Each of a combat robot's four wheels turns on a fixed axle that also sets its chain. Datum: the outer face of the inner frame rail; x outward.

The wheel hub has two bearings with 25 bores and inner rings 32 across; over both it measures 122. It starts at x = 2, and only the inner rings may be touched. It needs 0.3 of end play and must come out together with the axle. An M12 bolt, fixed in the frame, runs from the rail to a cap whose face is at x = 137. Tightened to 60 N m, it clamps your part between them with about 25 kN.

With the bolt loose, the wheel must be movable fore and aft by at least half a chain pitch, 6.35, using a spanner from the outer end. A hard landing puts 9 kN on the wheel at x = 83. That makes four a year.

A sleeve with an off-centre bore does both jobs: it carries the bearings, and turning it on the bolt moves the wheel. With 3.5 mm of eccentricity the wheel travels 7 mm.

It is turned from 7075-T6, 137 mm long, with a 24.98 mm seat for the bearings. The 12.2 mm bore leaves 2.9 mm of wall on the thin side and 2.35 mm under the circlip groove. The clamp force acts off the section's centre, so the thin side sees about 195 MPa at the groove. The landing adds roughly 70 MPa there. Yield is near 500 MPa.

A collar 31 mm across and 2 mm thick bears on the rail and touches only the bearing's inner ring. A circlip groove behind the outer bearing leaves the 0.3 mm of play and keeps wheel and axle together.

Two flats, 22 mm apart and 9 mm long, take the spanner. They are milled in the same set-up as the bore.

The model, in CadQuery:

```python
"""Axle. z = 0 is the rail's outer face, and z runs outward, as x does in the brief.

Here x points across the axle: the bore lies off the bearing seat's axis, on +x.
INNER_X, BARREL_X and AXLE_END are counted from the robot's middle.
"""

import cadquery as cq

SIDES = (1, -1)
LEAD_IN = 0.5  # chamfer on shaft ends and bores
SLIP = 0.04  # half of it is taken off the seat's diameter, so that the bearings go on by hand
END_PLAY = 0.3  # along a pair of bearings, so that tolerances do not preload them
INNER_X, INNER_T = 225, 12
INNER_OUT = INNER_X + INNER_T
BARREL_X = 239
BARREL_L = 122
WHEEL_BEARING = (25, 47, 12, 32)  # 6005: bore, outside, width, inner ring
ECCENTRIC = 3.5
AXLE_END, AXLE_COLLAR, AXLE_FLATS, AXLE_FLAT_L, AXLE_BORE = 374, 31, 22, 9, 12.2
CIRCLIP = (23.9, 1.2, 3)  # DIN 471 for 25: groove, thickness, width

AXLE_L, AXLE_SHOULDER, CIRCLIP_X = AXLE_END - INNER_OUT, BARREL_X - INNER_OUT, BARREL_X + BARREL_L + END_PLAY


def axle_profile():
    """Collar, bearing seat and the circlip's groove."""
    collar, r, root, groove = AXLE_COLLAR / 2, (WHEEL_BEARING[0] - SLIP / 2) / 2, CIRCLIP[0] / 2, CIRCLIP_X - INNER_OUT - 0.1
    return [(0, 0), (collar, 0), (collar, AXLE_SHOULDER), (r, AXLE_SHOULDER), (r, groove), (root, groove), (root, groove + CIRCLIP[1] + 0.1),
            (r, groove + CIRCLIP[1] + 0.1), (r, AXLE_L - LEAD_IN), (r - LEAD_IN, AXLE_L), (0, AXLE_L)]


end = cq.Workplane("XY", origin=(0, 0, AXLE_L))

axle = (
    cq.Workplane("XZ")
    .polyline(axle_profile())
    .close()
    .revolve(360, (0, 0, 0), (0, 1, 0))
    .copyWorkplane(end)
    .pushPoints([(ECCENTRIC, 0)])
    .cskHole(AXLE_BORE, AXLE_BORE + 2 * LEAD_IN, 90)
    .copyWorkplane(end)
    .pushPoints([(0, s * (AXLE_FLATS / 2 + 5)) for s in SIDES])
    .rect(AXLE_COLLAR, 10)
    .cutBlind(-AXLE_FLAT_L)
)

result = axle
```
